A toy robot drives on two small wheels with soft tyres, both fixed to one axle. This is the wheel body under the tyre. Datum: its inner face on the axle; distances run outward.

- Axle: steel, 2 mm across, knurled where the wheel sits. The wheel must turn with it.
- The wheel runs in a slot 6.8 mm wide, with an axle bearing on each side.
- Tyre: soft elastomer, 4 mm wide, 18 mm outside and 13.6 mm inside before it is stretched on. It must lie from 1.5 to 5.5 mm and must not creep inward.
- The stalled motor puts 95 mN m on the axle at most. A child leaning on the robot puts 34 N on the wheel.
- Used on indoor floors, with some dust and grease.
- Two per robot, 200,000 a year.

A press fit on a knurled axle keeps the plastic round the bore under lasting tension. Acetal stands that, and grease as well, so the wheel is moulded in it. The bore is 1.95 mm on the 2 mm axle, with lead-ins at both ends, and runs through the full 6.4 mm width of the wheel. That leaves 0.4 mm of play in the slot. Whether the fit holds 95 mN m is to be tested.

The rim is 14 mm across, so the 13.6 mm tyre is stretched by 0.4 mm and stays on by its own tension. A flange, 15.6 mm across, stops it at 1.5 mm. The rim's outer end is tapered, so the tyre slides on from that side.

Between hub and rim the wheel is dished. Web and rim are both 1.3 mm thick, which avoids a thick lump that would sink and pull the rim out of round. The mould parts at the flange.

The part in FreeCAD (millimetres):

```python
"""Fast wheel: a dished rim with a flange for the tyre to stop on, pressed fast on the axle. Its inner face is z = 0, and z runs outward."""

import FreeCAD as App
import Part
from FreeCAD import Vector

RIM_D = 14
WHEEL_W = 6.4
PRESS_D = 1.95


def turned(profile):
    """A profile of radius and height, turned about the z axis."""
    points = [Vector(x, 0, z) for x, z in profile]
    face = Part.Face(Part.makePolygon(points + points[:1]))
    return face.revolve(Vector(0, 0, 0), Vector(0, 0, 1), 360)


BORE_LEAD_IN = 0.3


def bore(d, z0, z1):
    """A bore with a lead-in at both ends."""
    return turned([(0, z0), (d / 2 + 0.25, z0), (d / 2, z0 + BORE_LEAD_IN), (d / 2, z1 - BORE_LEAD_IN), (d / 2 + 0.25, z1), (0, z1)])


r, flange = RIM_D / 2, 1.2
piece = turned([(0, 0), (2.4, 0), (2.6, 0.3), (r + 0.8, 0.3), (r + 0.8, 0.3 + flange), (r, 0.3 + flange), (r - 0.05, WHEEL_W - 0.7), (r - 0.35, WHEEL_W - 0.3), (r - 1.2, WHEEL_W - 0.3), (r - 1.3, 1.6), (2.4, 1.6), (2.3, WHEEL_W), (0, WHEEL_W)])
piece = piece.cut(bore(PRESS_D, 0, WHEEL_W))

result = piece
Part.show(result)
```
